A small surface boat shows a light at its bow, and this part covers the lamp and keeps water out of its hole. It lies on the flat floor of a recess in the ASA deck, 36 mm long and 26 mm wide, with one end a half round of 13 mm radius and the other square with 3 mm corners. The lamp is a clear 5 mm LED in a 5.1 mm hole at the recess's centre; the hole leans 46° from the floor's normal, along the recess, and the LED's tip stays 2.4 mm below the floor, measured along the hole. The recess's walls lean with the hole, toward the square end, so the wall at the round end overhangs the floor, by about 1.5 mm at a height of 1.5 mm. Expect sun, spray, dunking in salt water and knocks against jetties, from -10 to 45 °C. We need 5,000 a year.

The cover has to pass light, seal a hole and survive knocks, so it is clear PC rather than brittle acrylic. It is a flat plate 1.5 mm thick, injection moulded in a polished two-plate tool with a gate on its edge, and bonded to the recess floor.

The outline follows the recess but stays 2 mm inside it, 32 x 22 mm. The round end sets this: at the height of the plate's top face the wall has come in by 1.46 mm, while the plate's edge stands back 2.05 mm, which leaves 0.6 mm there for the tolerances of the two mouldings. An outline only 1.3 mm inside the recess would overlap the wall by 0.1 mm. The leaning hole opens as an ellipse about 7.3 mm long and 5.1 mm wide, which leaves at least 8.4 mm of bonding land all round. That is ample for a seal without a gasket or screws.

The LED stays below the floor, so the back can be plain and flat. The edge leans 2° to leave the mould. There are no lens features: the lamp is there to be seen, and a clear plate is enough.

CAD program (CadQuery, mm):

```python
"""Bow lens."""

import cadquery as cq

LIGHT_L = 36
LIGHT_W = 26


def light_outline(grow, on):
    r = LIGHT_W / 2 + grow
    corner = 3 + grow
    x0, x1 = -LIGHT_L / 2 + LIGHT_W / 2, LIGHT_L / 2 - 3
    return (
        cq.Workplane(on)
        .moveTo(x0, -r)
        .lineTo(x1, -r)
        .tangentArcPoint((x1 + corner, corner - r), relative=False)
        .lineTo(x1 + corner, r - corner)
        .tangentArcPoint((x1, r), relative=False)
        .lineTo(x0, r)
        .threePointArc((x0 - r, 0), (x0, -r))
        .close()
    )


lens = light_outline(-2, "XY").extrude(1.5, taper=2)  # clear of the recess's wall, which overhangs the round end

result = lens
```
